Band heaters at 300 °C sit on an upright barrel, in front of a standing operator. They need a shield against touch from the front and both sides; 300 a year.

Datum: the barrel's axis and the underside of the carriage that holds it.
- The bands are 67 mm across and run from 36 to 416 mm below the carriage. Their clamping lugs reach 44 mm behind the axis.
- Leads and probes come out at the back and must stay within reach.
- The carriage has two upright flats, 47.5 mm either side of the axis, from 5 to 35 mm below it. Each has two M5 threads 22 mm below, one 16 mm in front of the axis and one 36 mm behind.
- The platen's top comes up to 378 mm below the carriage. The lowest band dips into a well in it, 116 mm across and 75 mm deep.
- Rod nuts stand 78 mm to either side.

Paint would suffer next to 300 °C, so I use bare 304 stainless, 1 mm thick. One laser-cut blank with four 45° bends makes a trough that is open at the back for leads and probes.

The sides lie straight against the carriage's flats, so four M5 screws hold the guard without brackets. That leaves 14 mm of air beside the bands; the front stands 20 mm off them. The sides run 50 mm back, past the clamping lugs.

The trough is 366 mm high, from 6 to 372 mm below the carriage, and stops 6 mm above the platen. The last 44 mm of the bands stand below it, 38 mm of that in the platen's well when the nozzle is down. The trough alone would leave them exposed when it is raised, and a longer one would hit the platen. So a skirt of the same sheet dips into the well: a U with a round front, 95 mm across outside, spot-welded between the sides. The skirt runs from 352 to 420 mm below the carriage, 4 mm past the bands, and stands 13 mm off them. Its straight sides run 27 mm back. They alone would leave the last 17 mm of the lowest lugs bare to both sides, so from 372 mm down the skirt's ends turn in by 38° and run on to 44 mm back, as far as the lugs. The bends clear the well's wall by 3.1 mm. The ends are 68 mm apart, enough to pass the bands, and clear the wall by 2 mm. The guard's screws must be tightened with the nozzle down and the skirt centred in the well.

The sheet's own temperature has to be measured.

The part in OpenSCAD (millimetres):

```openscad
// Heater guard. Its origin lies on the barrel's axis at the trough's lower edge, 372 mm below the carriage's underside; z points up and y to the back.

$fn = 96;

DEBURR = 0.3;  // the edges of plates, panels and castings that are too large to tumble are broken by this much
CLEAR_5 = 5.5;  // ISO 273

CARRIAGE_Z = 1568;
GUARD_HALF = 48;
GUARD_T = 1;
GUARD_GAP = 5;
GUARD_Z = 1196;
GUARD_SCREWS = [for (y = [-16, 36]) [GUARD_HALF - GUARD_T / 2, y, -22]];
SKIRT_LOW = -48;  // the skirt dips into the platen's well and ends 4 mm below the bands
SKIRT_TOP = 20;  // it laps the trough's sides by this much, for the spot welds
SKIRT_BACK = 27;  // its straight sides end here; below the trough, its ends turn in and run on past the lowest lugs
SKIRT_TURN = 38;
SKIRT_END = 20;  // length of a turned end, from its bend
edge = DEBURR;
eps = 0.01;

height = CARRIAGE_Z - GUARD_GAP - 1 - GUARD_Z;
half = [[GUARD_HALF, 50], [GUARD_HALF, -34], [28, -54]];  // middle line of the sheet

r_in = GUARD_T;  // inside radius of the bends
r_out = r_in + GUARD_T;
r_mid = r_in + GUARD_T / 2;
setback = r_mid * tan(45 / 2);  // from a corner of the middle line to the start of its bend
skirt_x = GUARD_HALF - GUARD_T - r_mid;  // axes of the skirt's bends; its outside lies against the trough's sides
skirt_tip = [  // end of the skirt's middle line
    skirt_x + r_mid * cos(SKIRT_TURN) - SKIRT_END * sin(SKIRT_TURN),
    SKIRT_BACK + r_mid * sin(SKIRT_TURN) + SKIRT_END * cos(SKIRT_TURN)
];

// Body around the axes of the bends, running past the open side by over
module column(z, h, r1, r2, over) {
    axes = [
        [half[0][0] - r_mid, half[0][1] + over],
        [half[1][0] - r_mid, half[1][1] + setback],
        [half[2][0] - setback, half[2][1] + r_mid]
    ];
    hull()
        for (s = [-1, 1], p = axes)
            translate([s * p[0], p[1], z])
                cylinder(h = h, r1 = r1, r2 = r2);
}

module outside() {
    hull() {
        column(0, edge, r_out - edge, r_out, 5);
        column(height - edge, edge, r_out, r_out - edge, 5);
    }
}

module inside() {
    column(-1, height + 2, r_in, r_in, 10);
    // broken inner edges
    column(-eps, edge + eps, r_in + edge + eps, r_in, 10);
    column(height - edge, edge + eps, r_in, r_in + edge + eps, 10);
}

// Trims a free end of the sheet and breaks its upright edges
module end_trim(place = half[0], low = 0, turn = 0) {
    flat = GUARD_T / 2 - edge;
    translate([place[0], place[1], low - 1]) rotate([0, 0, turn])
        linear_extrude(height + 2)
            polygon([
                [-flat, 0], [flat, 0],
                [flat + 1, -1], [flat + 1, 12],
                [-flat - 1, 12], [-flat - 1, -1]
            ]);
}

module screw_holes() {
    for (p = GUARD_SCREWS)
        translate([p[0] - eps, p[1], p[2] + CARRIAGE_Z - GUARD_Z])
            rotate([0, 90, 0])
                cylinder(h = GUARD_T + 2 * eps, d = CLEAR_5);
}

// Body round the barrel's axis and the axes of the skirt's bends, running past its turned ends by over
module skirt_column(z, h, r1, r2, over) {
    hull() {
        translate([0, 0, z])
            cylinder(h = h, r1 = skirt_x + r1, r2 = skirt_x + r2);
        for (s = [-1, 1], u = [0, SKIRT_END + over])
            translate([s * (skirt_x - u * sin(SKIRT_TURN)), SKIRT_BACK + u * cos(SKIRT_TURN), z])
                cylinder(h = h, r1 = r1, r2 = r2);
    }
}

module skirt() {
    difference() {
        hull() {
            skirt_column(SKIRT_LOW, edge, r_out - edge, r_out, 5);
            skirt_column(SKIRT_TOP - edge, edge, r_out, r_out - edge, 5);
        }
        skirt_column(SKIRT_LOW - 1, SKIRT_TOP - SKIRT_LOW + 2, r_in, r_in, 10);
        // broken inner edges
        skirt_column(SKIRT_LOW - eps, edge + eps, r_in + edge + eps, r_in, 10);
        skirt_column(SKIRT_TOP - edge, edge + eps, r_in, r_in + edge + eps, 10);
        // between the trough's sides it has no turned ends
        translate([-GUARD_HALF, SKIRT_BACK, 0])
            cube([2 * GUARD_HALF, GUARD_HALF, SKIRT_TOP + 1]);
        for (m = [0, 1])
            mirror([m, 0, 0])
                end_trim(skirt_tip, SKIRT_LOW, SKIRT_TURN);
    }
}

module guard() {
    difference() {
        outside();
        inside();
        for (m = [0, 1])
            mirror([m, 0, 0]) {
                end_trim();
                screw_holes();
            }
    }
    skirt();
}

guard();
```
